- Heats and cools 96 samples in a PCR instrument: 4 to 95 °C, heating at 4 °C/s or more with an estimated 720 W.
- Datum (mm): centre of the underside.
- Sample ware: 12 x 8 wells at 9 pitch, 17° cones, 5.6 across at the seat's mouth; a plate's skirt is 111 x 75 inside. Pressed down with 80 to 200 N.
- Underneath: six Peltier modules, 35 square, three by two at 36 pitch.
- Clamping frame: window 107 x 71, pocket 114.8 x 78.8. It presses down at z 2, outside 110.8 x 74.8, with 3.9 kN, which its screws bring in along the two long sides; a gasket fills the space inside that.
- Bonded in from below: a thermistor, 1.4 x 4 x 1, over each module, and a thermal fuse, 2.2 x 6.5, in the middle. Their leads leave at the edges.
- Wiped with 70% ethanol.
- 1,500 a year.

Heating rate decides the shape. With wells alone, the block would hold 98 cm³ x 2.7 x 0.9 = 238 J/K, and 720 W would give 3.0 °C/s, which is too slow. Aluminium 6061-T6 is milled out further and nickel-plated.

- Holes of 6 mm between the wells, and 5 mm cross passages that join them, bring it down to about 155 g or 140 J/K. That makes 5.1 °C/s. The thinnest wall left beside a well is about 0.6 mm.
- The centre stays solid. It houses the fuse, and it stops a plate set half a pitch off from dropping into the lightening holes.
- The body, 106.4 x 70.4 mm, passes through the frame's window and fits inside a plate's skirt.
- A 2 mm flange takes the clamping force, reckoned wholly on the two long edges. That is 3,900 / 228 = 17.1 N per mm of edge, up to 5.2 mm out at the edge holes: 17.1 x 5.2 x 6 / 2² = 133 MPa. Where a thermistor's slot takes 1.6 mm out of a hole's 6 mm, it is 133 x 6 / 4.4 = 181 MPa. 6061-T6 yields at 240 MPa or more, so the flange holds.
- Slots 1.2 mm deep in the underside hold the thermistors and leads, so the modules still lie flat.

CAD program (FreeCAD, mm):

```python
"""Block. Wells to the 0.2 ml tube's cone; it stands on z = 0."""

import math
import FreeCAD as App
import Part
from FreeCAD import Vector

PITCH, COLUMNS, ROWS = 9, 12, 8
WELL_D, WELL_DEPTH, WELL_CONE, LIGHTENING_D = 5.6, 10, 17, 6
ZONE_PITCH = 36
BLOCK, BLOCK_H, BLOCK_FLANGE, FLANGE_T = (106.4, 70.4), 14.5, (114, 78), 2  # only the body rises into an SBS plate's skirt, 111 x 75 inside
PASSAGE_D, PASSAGE_END, PASSAGE_Z = 5, 2 * PITCH, FLANGE_T + 2.6  # cross passages leave 155 g of block, for 5.1 K/s at 720 W of heat
SENSOR_SLOT, SLOT_DEPTH, FUSE_HOLE = 1.6, 1.2, (2.5, 7.7)


def grid(dx, dy, nx=2, ny=2, at=(0, 0)):
    return [(at[0] + (i - (nx - 1) / 2) * dx, at[1] + (j - (ny - 1) / 2) * dy) for i in range(nx) for j in range(ny)]


WELLS, ZONES = grid(PITCH, PITCH, COLUMNS, ROWS), grid(ZONE_PITCH, ZONE_PITCH, 3, 2)
LIGHTENING = [p for p in grid(PITCH, PITCH, COLUMNS + 1, ROWS + 1) if p != (0, 0)]  # the solid centre keeps a plate out of the wrong holes
PASSAGES = [[PITCH * k for k in range(1 - n // 2, n // 2) if k] for n in (COLUMNS, ROWS)]


def centred_box(size, height, z=0):
    return Part.makeBox(size[0], size[1], height, Vector(-size[0] / 2, -size[1] / 2, z))


def well_radius(depth):
    return WELL_D / 2 - depth * math.tan(math.radians(WELL_CONE / 2))


def lightening_hole(x, y):
    hole = Part.makeCylinder(LIGHTENING_D / 2, BLOCK_H - FLANGE_T + 1)
    # the seam points away from the centre, so the holes on the edge have it outside the block
    hole.Placement = App.Placement(Vector(x, y, FLANGE_T), App.Rotation(Vector(0, 0, 1), 180 if x < 0 else 0))
    return hole


def slot(x, y, angle):
    """A slot from its round end's centre out past the edge of the block."""
    r, length = SENSOR_SLOT / 2, BLOCK_FLANGE[0]
    a, b, c, d = Vector(0, r, 0), Vector(0, -r, 0), Vector(length, -r, 0), Vector(length, r, 0)
    outline = Part.Wire([
        Part.Arc(a, Vector(-r, 0, 0), b).toShape(),
        Part.LineSegment(b, c).toShape(),
        Part.LineSegment(c, d).toShape(),
        Part.LineSegment(d, a).toShape(),
    ])
    shape = Part.Face(outline).extrude(Vector(0, 0, SLOT_DEPTH))
    shape.Placement = App.Placement(Vector(x, y, 0), App.Rotation(Vector(0, 0, 1), angle))
    return shape


flange = centred_box(BLOCK_FLANGE, FLANGE_T)
flange = flange.makeFillet(3, [e for e in flange.Edges if e.BoundBox.ZLength > FLANGE_T / 2])
body = centred_box(BLOCK, BLOCK_H - FLANGE_T, FLANGE_T)
body = body.cut([lightening_hole(x, y) for x, y in LIGHTENING])
block = flange.fuse(body)

block = block.cut([
    Part.makeCone(well_radius(WELL_DEPTH), well_radius(0), WELL_DEPTH, Vector(x, y, BLOCK_H - WELL_DEPTH))
    for x, y in WELLS
])
block = block.cut([
    Part.makeCylinder(PASSAGE_D / 2, 2 * BLOCK[1], Vector(x, -BLOCK[1], PASSAGE_Z), Vector(0, 1, 0))
    for x in PASSAGES[0]
])
for side in (-1, 1):
    block = block.cut([
        Part.makeCylinder(PASSAGE_D / 2, BLOCK[0] / 2, Vector(side * PASSAGE_END, y, PASSAGE_Z), Vector(side, 0, 0))
        for y in PASSAGES[1]
    ])
block = block.cut(Part.makeCylinder(FUSE_HOLE[0] / 2, 2 * FUSE_HOLE[1], Vector(0, 0, -FUSE_HOLE[1])))  # for the thermal fuse

# slots for its leads and for a thermistor under each zone
slots = [slot(0, 0, 0)]
slots += [slot(x, math.copysign(ZONE_PITCH / 2 - 3, y), math.copysign(90, y)) for x, y in ZONES]
block = block.cut(slots)

result = block
Part.show(result)
```
